Fingers must be kept from a lawn robot's blades while standing grass still gets in from the front and clippings get out, and a key must reach the blades' screws from below. Taking the blade axis and the deck's underside as datum, the blades, which swing on their pivots, sweep up to 153 mm across at 14 to 15 mm down, their screw heads reach 19 mm down and the ground is 57 mm down; the deck's edges lie 162.5 mm to each side, 119.5 mm ahead and 190.5 mm behind, and it has M3 clearance holes on a 76 mm radius at both sides and in front. A 5.6 mm probe must not enter, narrow openings must stay 10 mm from the blades, any larger opening 120 mm from the deck's edges, and a stone may strike the front with 90 N; one a year.

Grass stands upright and the robot moves forward, so the openings are slots that run fore and aft, through floor and wall alike. There are twenty slots of 4 mm, with 4 mm bars between them. Slots of 5 mm with 3 mm bars, at the same 8 mm pitch, would stop the probe only if it isn't pushed. The longest neighbouring bars run free for 66 and 60 mm, and even with firm ends (PA12, 1700 MPa) 5.3 N sideways would spread 3 mm bars by the missing 0.6 mm. Bars of 4 mm are (4/3)³ = 2.4 times as stiff and must spread by 1.6 mm, so the probe needs about 19 N sideways, as the slotted wall lets the bars' front ends turn (33 N if they were firm). The price is that half of each pitch is open to the grass, not five eighths.

The basket has a 164 mm bore, at least 5 mm outside the blades. With its 6 mm wall, a fingertip outside is at least 11 mm away. The floor is also 6 mm thick, 4 mm under the screw heads and 28 mm above the ground. An 8 mm radius at the lower edge helps it ride over stones.

Ties join the long bars. A window of 76 x 60 mm behind the axis drops clippings and admits a key to the blades; it keeps at least 123.5 mm from the deck's edges.

Three lugs, 8 mm deep, stay 6 mm above the blades and take M3 heat-set inserts. PA12 powder printing makes all this in one piece with no tool. The blow at the front is to be tested.

CAD program (CadQuery, mm):

```python
"""Blade guard. z = 0 lies against the plate."""

import cadquery as cq

GUARD_BORE, GUARD_H, GUARD_WALL, GUARD_FLOOR, GUARD_NOSE = 164, 29, 6, 6, 8
GUARD_SLOTS, GUARD_SLOT_W, GUARD_BAR, GUARD_BAND = 20, 4, 4, 6  # a pushed 5.6 probe would spread 3 mm bars and pass a 5 mm slot
GUARD_TIE_W, GUARD_TIE_R = 4, 45  # the ties between the bars lie behind the blades' first pass
GUARD_WINDOW = (76, 60)  # its sides are flush with bars; clippings fall out and blades are changed here, 120 or more from every edge of the plate
GUARD_LUG_W, GUARD_LUG_T, GUARD_SCREW_R, GUARD_SCREW_TURNS = 14, 8, 76, (0, 180, 270)
INSERT_D = 4

inside, outside, pitch = GUARD_BORE / 2, GUARD_BORE / 2 + GUARD_WALL, GUARD_SLOT_W + GUARD_BAR
behind = (True, False, False)

guard = (
    cq.Workplane("XZ")
    .moveTo(0, -GUARD_H)
    .lineTo(outside - GUARD_NOSE, -GUARD_H)
    .tangentArcPoint((outside, GUARD_NOSE - GUARD_H), relative=False)
    .lineTo(outside, 0)
    .lineTo(inside, 0)
    .lineTo(inside, GUARD_FLOOR - GUARD_H)
    .lineTo(0, GUARD_FLOOR - GUARD_H)
    .close()
    .revolve(360, (0, 0), (0, 1))
)
slots = (
    cq.Workplane("XZ")
    .center(0, -GUARD_BAND - GUARD_H / 2)
    .rarray(pitch, 1, GUARD_SLOTS, 1)
    .slot2D(GUARD_H, GUARD_SLOT_W, 90)
    .extrude(GUARD_BORE, both=True)
)
guard = guard.cut(slots)

# ties
floor = cq.Workplane("XY", origin=(0, 0, -GUARD_H))
tie_inside = GUARD_TIE_R - GUARD_TIE_W
ties = (
    floor.moveTo(GUARD_TIE_R, 0)
    .threePointArc((0, -GUARD_TIE_R), (-GUARD_TIE_R, 0))
    .lineTo(-tie_inside, 0)
    .threePointArc((0, -tie_inside), (tie_inside, 0))
    .close()
    .extrude(GUARD_FLOOR)
    .union(floor.box(GUARD_SLOTS * pitch - 2, GUARD_TIE_W, GUARD_FLOOR, centered=behind))
    .union(floor.box(GUARD_WINDOW[0] + 2 * GUARD_BAR, GUARD_WINDOW[1] + 2 * GUARD_TIE_W, GUARD_FLOOR, centered=behind))
)
window = (
    floor.box(*GUARD_WINDOW, GUARD_FLOOR, centered=behind)
    .edges("|Z")
    .fillet(GUARD_TIE_W)
    .translate((0, GUARD_TIE_W, 0))
)
guard = guard.union(ties).cut(window)

lug = (
    cq.Workplane("XY")
    .moveTo(inside + GUARD_WALL / 2, GUARD_LUG_W / 2)
    .lineTo(GUARD_SCREW_R, GUARD_LUG_W / 2)
    .threePointArc((GUARD_SCREW_R - GUARD_LUG_W / 2, 0), (GUARD_SCREW_R, -GUARD_LUG_W / 2))
    .lineTo(inside + GUARD_WALL / 2, -GUARD_LUG_W / 2)
    .close()
    .moveTo(GUARD_SCREW_R, 0)
    .circle(INSERT_D / 2)
    .extrude(-GUARD_LUG_T)
)
for turn in GUARD_SCREW_TURNS:
    guard = guard.union(lug.rotate((0, 0, 0), (0, 0, 1), turn))

result = guard
```
